This piece carries the rear of an underwater vehicle's main housing, a tube 215.9 mm in diameter, between two upright plates. Datum: the tube's axis, x across, heights up.

- The tube rests on two rubber strips, 2.4 thick and 10 wide, at 50 degrees either side of the bottom.
- The uprights' inner faces are at x = ±144. They have holes for M5 screws at heights -3 and -22, and for a 4 mm dowel at -12.5.
- The housing's end cap has ears that lie on your rear face, with M5 screws at (±120, -36), in slots that let each screw move 3 mm outward.
- Two M5 ties come down from a bar above at x = ±118, and end 2 mm below the axis.
- Cables run along the uprights' inner faces above 14 and below -52, so keep 8 mm clear of the uprights there, and stay above -145.

Worst load is 270 N in any direction, when the vehicle is hauled out by its tether. It stays wet for days. Two a year.

A U-shaped plate does all of this. It is routed from 15 mm PA6, which is light in water and safe against the tube.

PA6 grows by up to 2.5 % when soaked, so the seat must not locate the tube by its size. Its 110 mm radius squeezes the rubber strips by 0.35 mm when dry. The two strips centre the tube when dry. A soaked seat grows to 112.75 mm, which takes the strips about 2 mm off the tube, and the cap's ears then hold it. On their two M5 screws 270 N gives 270 / (2 × 5 × 15) = 1.8 MPa in the plate, which is little.

Under the tube 21 mm of plate remains. Even with 270 N straight down at mid-span, 270 × 288 / 4 = 19.4 N m gives 19 MPa there, about half of what wet PA6 stands. A pull along the tube comes in at the cap's ears, only 24 mm from the uprights.

The end screws pull on square steel nuts in pockets, not on plastic threads. A 2.5 mm hole through each pocket's floor lets a nut be pushed out again. A dowel between each pair of screws sets the height. The ties and the cap's ears use M5 threads in the plate.

The model, in CadQuery:

```python
"""Rear cradle."""

from math import radians, tan
import cadquery as cq

SIDES = (-1, 1)
CLEAR = {2: 2.4, 2.5: 2.9, 3: 3.4, 4: 4.5, 5: 5.5, 10: 10.2}  # clearance drills
PITCH = {2: 0.4, 2.5: 0.45, 3: 0.5, 4: 0.7, 5: 0.8, 10: 1.5}  # ISO metric coarse
DRILL_POINT = 118
PLATE, EDGE_R = 15, 4
FRAME_SCREW = 5
SQUARE_NUT, SQUARE_NUT_T = 8, 4  # DIN 557 M5
NUT_SLOT_W = 3.95  # grips its nut
NUT_SLOT_L = SQUARE_NUT + SQUARE_NUT_T + 0.4
NUT_FLOOR = -SQUARE_NUT / 2  # from the plate's middle: the nut stops in line with its screw
DOWEL_L = 16
DOWEL_TIGHT = 3.9
UPRIGHT_IN = 144
CRADLE_TOP = 8
SEAT_R = 110
CRADLE_HALF = [(UPRIGHT_IN, CRADLE_TOP, 0), (UPRIGHT_IN, -40, 0), (77, -107, 60), (28, -131, 60)]
CRADLE_SCREW_W, CRADLE_NUT_X, CRADLE_HOLE = (-3, -22), 134.5, 17
CRADLE_DOWEL_W = sum(CRADLE_SCREW_W) / 2
KNOCK_OUT_D = 2.5  # through the floor of each nut's pocket
TIE_X = 118
TIE_SCREW = 5
TIE_THREAD = 14.5
TIE_DRILLED = 17
HULL_SCREW_X = 120
HULL_SCREW_W = -36


def across_x(half):
    """An outline from its half at +x, listed from the top down."""
    return half + [(-x, y, r) for x, y, r in reversed(half)]


def drilled(d, depth, thread=0, thread_depth=0):
    """The room of a blind hole from z = 0 down, with the drill's point and, if any, its thread."""
    point = d / 2 / tan(radians(DRILL_POINT / 2))
    mouth = [(thread / 2, -thread_depth), (thread / 2, 0)] if thread else [(d / 2, 0)]
    step = [(d / 2, -thread_depth)] if thread else []
    return (
        cq.Workplane("XZ")
        .polyline([(0, 0), (0, -depth - point), (d / 2, -depth), *step, *mouth])
        .close()
        .revolve(360, (0, 0, 0), (0, 1, 0))
    )


def tapped(size, depth, drilled_to):
    return drilled(size - PITCH[size], drilled_to, size, depth)


def dowel_seat():
    return drilled(DOWEL_TIGHT, DOWEL_L / 2)


def nut_pockets(places, side):
    """The room of square nuts that go in from one face of a plate."""
    return (
        cq.Workplane("XY")
        .workplane(offset=side * NUT_FLOOR)
        .pushPoints(places)
        .slot2D(NUT_SLOT_L, NUT_SLOT_W, 90)
        .extrude(side * PLATE)
    )


def through_holes(places, d):
    return cq.Workplane("XY").pushPoints(places).circle(d / 2).extrude(PLATE, both=True)


def facing(origin, normal):
    return cq.Location(cq.Plane(origin=origin, xDir=(0, 0, 1), normal=normal))


CRADLE_OUTLINE = across_x(CRADLE_HALF)
CRADLE_END_HOLES = [facing((s * UPRIGHT_IN, w, 0), (s, 0, 0)) for s in SIDES for w in CRADLE_SCREW_W]
CRADLE_TIE_HOLES = [facing((s * TIE_X, CRADLE_TOP, 0), (0, 1, 0)) for s in SIDES]
CRADLE_DOWELS = [facing((s * UPRIGHT_IN, CRADLE_DOWEL_W, 0), (s, 0, 0)) for s in SIDES]
CRADLE_NUT_PLACES = [(s * CRADLE_NUT_X, w) for s in SIDES for w in CRADLE_SCREW_W]
HULL_SCREWS = [(s * HULL_SCREW_X, HULL_SCREW_W) for s in SIDES]

cradle = (
    cq.Workplane("XY")
    .workplane(offset=-PLATE / 2)
    .polyline([(x, y) for x, y, _ in CRADLE_OUTLINE])
    .close()
    .extrude(PLATE)
)
for x, y, radius in CRADLE_OUTLINE:
    if radius:
        cradle = cradle.edges(cq.selectors.NearestToPointSelector((x, y, 0))).fillet(radius)

# top and bottom edges, less those of the end faces, which bear on other plates
cradle = cradle.faces("|Z").edges("not |Y").fillet(EDGE_R)

seat = (
    cq.Workplane("XY")
    .moveTo(-SEAT_R, SEAT_R)
    .lineTo(-SEAT_R, 0)
    .threePointArc((0, -SEAT_R), (SEAT_R, 0))
    .lineTo(SEAT_R, SEAT_R)
    .close()
    .extrude(PLATE, both=True)
)
cradle = (
    cradle.cut(seat)
    .cut(nut_pockets(CRADLE_NUT_PLACES, -1))
    .cut(through_holes(CRADLE_NUT_PLACES, KNOCK_OUT_D))
    .cut(through_holes(HULL_SCREWS, FRAME_SCREW))
)

for room, places in (
    (dowel_seat(), CRADLE_DOWELS),
    (drilled(CLEAR[FRAME_SCREW], CRADLE_HOLE), CRADLE_END_HOLES),
    (tapped(TIE_SCREW, TIE_THREAD, TIE_DRILLED), CRADLE_TIE_HOLES),
):
    for place in places:
        cradle = cradle.cut(cq.Workplane(obj=room.val().moved(place)))

result = cradle
```
